We need 3,000 housings a year for a hand-operated three-jaw lathe chuck. Sizes in mm; z runs forward from the mounting face.

The back plate is 200 across, with a 165 spigot, 4 high, and M10 screws on a 180 circle at 30°, 150° and 270°. At those angles three jaws slide radially: 22 wide, z 47.7 to 77, with side grooves from z 58 to 68 and an 11.97 neck. A scroll, bore 96, outside 159, turns up to z 51.7. At 90°, 210° and 330°, z 26, lie pinions with 29.95 heads (radius 80.5 to 101) and 14.95 pilots (from radius 35.5). M6 pins enter from behind at radius 90, 13.5 aside, to z 40.5. A 159.6 cover seats at z 13, held by three M6 screws at radius 40.5, at the jaws' angles, which reach z 25. Bar of 55 passes through.

Each jaw tips with up to 1,380 N m. Coolant gets in. A 16 oiler presses into the face.

Everything inside has to enter from the rear or the rim, so the body is a cup: a 160 mm cavity open to the back around a 95.98 mm hub. The hub centres the scroll and seats the pinion pilots. The pilot bores stop 2 mm short of the 65 mm through bore.

The jaws tip hard, so each slot has a rib on both walls, 9.97 mm high with a 12 mm gap. That leaves 0.03 mm of play in the jaw grooves. The front wall is 23 mm thick to carry the ribs.

GJL-300 suits this: it casts to the cup shape, slides well against hardened jaws and has 300 MPa of tensile strength in a test bar, or about 240 MPa in a wall this thick. The body is sand cast and stress relieved before finishing, so that the guides stay true. The slots run through bore and rim, which lets the cutter pass out at both ends. The retaining pins' heads sit in pockets 3.5 mm deep, clear of the back plate.

CAD program (build123d, mm):

```python
"""Body."""

from math import radians, tan
from build123d import *

PLAY, GUIDE_PLAY, HUB_PLAY = 0.05, 0.03, 0.02  # of pinion seats and each face of the scroll, of the jaw guides, of the hub; taken off the shaft
BREAK = 0.5  # chamfer at fits and handled edges
MARK_DEPTH, MARK_PITCH = 0.8, 4  # one, two or three dots pair each master jaw with its slot; one marks the master pinion
SCROLL_TOP = 51.7
HEEL = 77
BODY_D, BODY_H, BORE_D, RIM_CHAMFER = 200, 75, 65, 1.5
RECESS_D, RECESS_H, MOUNT_R = 165, 5, 90  # plain chuck 200: recess and 3 x M10 for the back plate
CAVITY_D, CAVITY_Z, HUB_D, HUB_Z = 160, SCROLL_TOP + PLAY, 96, 13
SLOT_W, SLOT_Z, RIB_GAP, RIB_Z, RIB_H = 22.4, 47, 12, 58, 10
JAW_ANGLES, PINION_ANGLES = (150, 270, 30), (90, 210, 330)  # pinion 1 is the master
SLOT_MARK_R, PINION_MARK_Z = 96, 46
MOUNT_TAP = (10, 8.5, 20, 26)
COVER_TAP = (6, 5, 14, 18)
PIN_TAP = (6, 5, 15, 42)
OILER_R = 70
OILER_D = 16
OILER_H = 12
OIL_HOLE_D = 4
PINION_Z = 26
HEAD_D = 30
PILOT_D = 15
PILOT_FLOOR = 34.5
PIN_R = 90
PIN_OFFSET = 13.5
PIN_SINK_D = 10
PIN_SINK_H = 3.5
PIN_RELIEF_D, PIN_RELIEF_H = 6.6, 1.5  # takes the thread's run-out, so that the head seats below the mounting face
COVER_SCREW_R = 40.5
JAW_W = 22
UP = (Align.CENTER, Align.CENTER, Align.MIN)


def drilled(d, depth):
    """A blind hole along +z, with the drill's point."""
    with BuildPart() as hole:
        with BuildSketch(Plane.XZ):
            Polygon((0, 0), (d / 2, 0), (d / 2, depth), (0, depth + d / 2 * tan(radians(20))), align=None)
        revolve(axis=Axis.Z)
    return hole.part


def tapped(thread, core, thread_depth, depth):
    return drilled(core, depth) + Cylinder(thread / 2, thread_depth, align=UP, mode=Mode.PRIVATE)


def dots(count):
    """A row of spot marks along -x, sunk into z = 0."""
    with BuildPart() as marks, Locations([(-n * MARK_PITCH, 0, -MARK_DEPTH) for n in range(count)]):
        Cone(0, 2 * MARK_DEPTH, 2 * MARK_DEPTH, align=UP)
    return marks.part


mount_hole, cover_hole, pin_hole = tapped(*MOUNT_TAP), tapped(*COVER_TAP), tapped(*PIN_TAP)
hub, marks = (HUB_D - HUB_PLAY) / 2, [dots(n) for n in (1, 2, 3)]
with BuildPart() as body:
    with BuildSketch(Plane.XZ) as section:
        Polygon((BORE_D / 2, HUB_Z), (hub, HUB_Z), (hub, CAVITY_Z), (CAVITY_D / 2, CAVITY_Z),
                (CAVITY_D / 2, RECESS_H), (RECESS_D / 2, RECESS_H), (RECESS_D / 2, 0), (BODY_D / 2, 0),
                (BODY_D / 2, BODY_H), (BORE_D / 2, BODY_H), align=None)
        chamfer(section.vertices().group_by(Axis.Y)[-1], RIM_CHAMFER)
        chamfer([v for v in section.vertices() if round(v.Y) in (0, HUB_Z)], BREAK)
    revolve(axis=Axis.Z)
    for angle, mark in zip(JAW_ANGLES, marks):  # slots with a guide rib on each wall
        with BuildSketch(Plane.YZ.rotated((0, 0, angle))) as slot:
            with Locations((0, (SLOT_Z + BODY_H) / 2)):
                Rectangle(SLOT_W, BODY_H - SLOT_Z)
            with Locations((0, RIB_Z + RIB_H / 2)), GridLocations(RIB_GAP + JAW_W, 0, 2, 1):
                Rectangle(JAW_W, RIB_H - GUIDE_PLAY, mode=Mode.SUBTRACT)
            chamfer([v for v in slot.vertices() if abs(v.X) < RIB_GAP / 2 + 1], BREAK)
        extrude(amount=BODY_D / 2, mode=Mode.SUBTRACT)
        with Locations((0, 0, SLOT_Z)), PolarLocations(SLOT_MARK_R, 1, angle):
            add(mark, mode=Mode.SUBTRACT)
    with PolarLocations(MOUNT_R, 3, JAW_ANGLES[0]):
        add(mount_hole, mode=Mode.SUBTRACT)
    with Locations((0, 0, HUB_Z)), PolarLocations(COVER_SCREW_R, 3, JAW_ANGLES[0]):
        add(cover_hole, mode=Mode.SUBTRACT)
    with PolarLocations(0, 3, PINION_ANGLES[0]):  # pinion seats and their retaining pins
        with Locations(Location((BODY_D / 2, 0, PINION_Z), (0, -90, 0))):
            Cylinder(HEAD_D / 2, BODY_D / 2 - HEEL, align=UP, mode=Mode.SUBTRACT)
            Cylinder(PILOT_D / 2, BODY_D / 2 - PILOT_FLOOR, align=UP, mode=Mode.SUBTRACT)
        with Locations((PIN_R, PIN_OFFSET)):
            add(pin_hole, mode=Mode.SUBTRACT)
            Cylinder(PIN_SINK_D / 2, PIN_SINK_H, align=UP, mode=Mode.SUBTRACT)
            Cylinder(PIN_RELIEF_D / 2, PIN_SINK_H + PIN_RELIEF_H, align=UP, mode=Mode.SUBTRACT)
    with PolarLocations(0, 1, PINION_ANGLES[0]):  # the master pinion's mark, and the oiler's seat
        with Locations(Location((BODY_D / 2, 0, PINION_MARK_Z), (0, 90, 0))):
            add(marks[0], mode=Mode.SUBTRACT)
        with Locations((OILER_R, 0, BODY_H)):
            CounterBoreHole(OIL_HOLE_D / 2, OILER_D / 2, OILER_H, depth=BODY_H - CAVITY_Z)

result = body.part
```
